A robot hand's palm stands on two side frames, and this is the left one, ten a year, for indoor use. Measure x outward from the hand's mid-plane, y back from the palm plate's rear face, z up from the deck.

- Palm plate: 6 mm dowel at x 34, z 124; M2 screws at x 26, z 124.5 and x 34, z 116.5.
- Motor plate, front face at y 14.6: M3 screw at x 24.8 and 2 mm dowel at x 29.5, both at z 120.
- Back plate, front face at y 91: at x 30.5, M3 screws at z 80 and 123, 3 mm dowel at z 110.
- Foot, side face at x 33: M5 threads at y 60.5 and 79.5, z 27; 4 mm dowel at y 60.5, z 16.

Two spread wheels, gears 21.7 mm across, turn at y 9.5 to 12.5, one about x 25.1, z 138.6, the other about x 11.7, z 108. The thumb swings out below z 75, in front of y 43. The frame carries 74 N downward at y −104.

The foot's side face and the thumb's space shape this part: a 5 mm wall outside x 33, standing on a leg behind the thumb and arching forward over it to the palm. Two thicker places reach inward. A flange from x 22 to 33 takes the palm plate on its front and the motor plate on its back, and a rib from x 27 to 33 takes the back plate.

The weakest section is the neck over the arch, just behind the flange, 13.5 mm high and 5 mm thick. If it carried everything, 74 N × 119 mm / (5 × 13.5² / 6) gives 58 MPa, well below what 6061-T6 bears. Large arch radii keep the neck free of notches.

It's milled from both faces of a block 16 mm thick. The holes in its edges are drilled in a jig, so that the plates line up with the other frame. One of them can't be drilled from its own side: the rib stands 68.4 mm behind the flange, straight in line with the motor plate's dowel hole, and leaves no room for a drill and its chuck. So that hole runs right through the flange, 14.6 mm long, and is drilled and reamed from the front; the M3 hole beside it goes the same way. The dowel still enters from the back, where the hole's small lead-in is cut by hand.

CAD program (CadQuery, mm):

```python
"""Left cheek: the left side frame. It lies at negative x; y 50 and z 80 here are the brief's y 0 and z 0."""

import math
import cadquery as cq

PLATE_T = 10
POST_L = 60
DECK_Z = 2 * PLATE_T + POST_L
PALM_Y, PALM_Z, PALM_T = 47, 200, 3
CHEEK_X, CHEEK_T, CHEEK_TOP, CHEEK_FRONT = 33, 5, 208.5, 101.5
ARCH_CROWN, ARCH_FLANK = (63.5, 165, 30), (CHEEK_FRONT - 60, 143.5, 60)  # centre y, z and radius
BACK_Y = 141
FLANGE_X, FLANGE_Y, FLANGE_Z = 22, 64.6, 192  # inner flange that carries palm plate and motor plate
FLANGE_WAIST, FLANGE_TAPER = 56, 4.5  # behind this it narrows between the spread wheels
RIB_X, RIB_Y, RIB_Z = 27, BACK_Y - 8, 152  # inner rib that carries the back plate
CHEEK_SCREWS, CHEEK_DOWEL = [(110.5, 107), (129.5, 107)], (110.5, 96)
RIB_SCREWS = [(30.5, 160), (30.5, 203)]
BACK_DOWEL = (30.5, 190)
PALM_DOWEL, PALM_SCREWS = (34, 4), [(26, 4.5), (34, -3.5)]
CHEEK_DOWEL_DEPTH, PALM_THREAD = 5.6, 5.8
MOTOR_PLATE_SCREW = (24.8, 0)
MOTOR_PLATE_DOWEL = (29.5, 0)
TIGHT = 0.02
PITCH = {1.6: 0.35, 2: 0.4, 2.5: 0.45, 3: 0.5, 4: 0.7, 5: 0.8}
CLEAR = {1.6: 1.8, 2: 2.2, 2.5: 2.7, 3: 3.4, 5: 5.5}
LEAD_IN = 0.3
X = cq.Vector(1, 0, 0)
Y = cq.Vector(0, 1, 0)


def on_circle(circle, angle):
    """The point at an angle (radians) on a circle (y, z, r)."""
    y, z, r = circle
    return y + r * math.cos(angle), z + r * math.sin(angle)


def across(x0):
    """A workplane for side views (y, z), at x0."""
    return cq.Workplane("YZ", origin=(x0, 0, 0))


def bore(body, points, out, d, depth):
    """Holes from places on a face that looks along `out`."""
    for p in points:
        body = body.cut(cq.Workplane(obj=cq.Solid.makeCylinder(d / 2, depth, cq.Vector(*p), out * -1)))
    return body


def seat(body, points, out, d, depth):
    """A fitting hole with a lead-in."""
    body = bore(body, points, out, d, depth)
    for p in points:
        body = body.cut(cq.Workplane(obj=cq.Solid.makeCone(d / 2 + LEAD_IN, d / 2, LEAD_IN, cq.Vector(*p), out * -1)))
    return body


def tapped(body, points, out, m, depth):
    """A blind thread, with the tap drill two pitches deeper."""
    body = bore(body, points, out, m, depth)
    return bore(body, points, out, m - PITCH[m], depth + 2 * PITCH[m])


def cheek():
    """As it stands on the right."""
    front, outer = PALM_Y + PALM_T, CHEEK_X + CHEEK_T
    (y1, z1, r1), (y2, z2, r2) = ARCH_CROWN, ARCH_FLANK

    # Angles at which the arch's tangent lines touch its circles
    start = math.pi + math.atan2(z1 - FLANGE_Z, y1 - front) - math.acos(r1 / math.hypot(y1 - front, z1 - FLANGE_Z))
    middle = math.pi + math.atan2(z2 - z1, y2 - y1) - math.acos((r2 - r1) / math.hypot(y2 - y1, z2 - z1))

    plate = (
        across(CHEEK_X)
        .moveTo(CHEEK_FRONT, DECK_Z)
        .lineTo(BACK_Y, DECK_Z)
        .lineTo(BACK_Y, CHEEK_TOP)
        .lineTo(front, CHEEK_TOP)
        .lineTo(front, FLANGE_Z)
        .lineTo(*on_circle(ARCH_CROWN, start))
        .threePointArc(on_circle(ARCH_CROWN, (start + middle) / 2), on_circle(ARCH_CROWN, middle))
        .lineTo(*on_circle(ARCH_FLANK, middle))
        .threePointArc(on_circle(ARCH_FLANK, middle / 2), on_circle(ARCH_FLANK, 0))
        .close()
        .extrude(CHEEK_T)
    )
    flange = (
        across(FLANGE_X)
        .polyline([
            (front, FLANGE_Z), (FLANGE_WAIST, FLANGE_Z), (FLANGE_Y, FLANGE_Z + FLANGE_TAPER),
            (FLANGE_Y, CHEEK_TOP - FLANGE_TAPER), (FLANGE_WAIST, CHEEK_TOP), (front, CHEEK_TOP),
        ])
        .close()
        .extrude(CHEEK_X - FLANGE_X)
    )
    rib = cq.Workplane("XY", origin=(RIB_X, RIB_Y, RIB_Z)).box(
        CHEEK_X - RIB_X, BACK_Y - RIB_Y, CHEEK_TOP - RIB_Z, centered=False
    )
    body = plate.union(flange).union(rib)

    body = bore(body, [(outer, y, z) for y, z in CHEEK_SCREWS], X, CLEAR[5], CHEEK_T)
    body = seat(body, [(outer, *CHEEK_DOWEL)], X, 4, CHEEK_T)
    body = seat(body, [(PALM_DOWEL[0], front, PALM_Z + PALM_DOWEL[1])], Y * -1, 6 - TIGHT, CHEEK_DOWEL_DEPTH)
    body = tapped(body, [(x, front, PALM_Z + z) for x, z in PALM_SCREWS], Y * -1, 2, PALM_THREAD)
    # The motor plate's holes run through the flange: the rib behind them leaves only the front to drill from
    body = bore(body, [(MOTOR_PLATE_SCREW[0], FLANGE_Y, PALM_Z + MOTOR_PLATE_SCREW[1])], Y, 3, FLANGE_Y - front)  # M3
    body = seat(body, [(MOTOR_PLATE_DOWEL[0], FLANGE_Y, PALM_Z + MOTOR_PLATE_DOWEL[1])], Y, 2 - TIGHT, FLANGE_Y - front)
    body = bore(body, [(x, BACK_Y, z) for x, z in RIB_SCREWS], Y, 3, BACK_Y - RIB_Y)  # M3
    return seat(body, [(BACK_DOWEL[0], BACK_Y, BACK_DOWEL[1])], Y, 3 - TIGHT, BACK_Y - RIB_Y)


result = cheek().mirror("YZ")
```
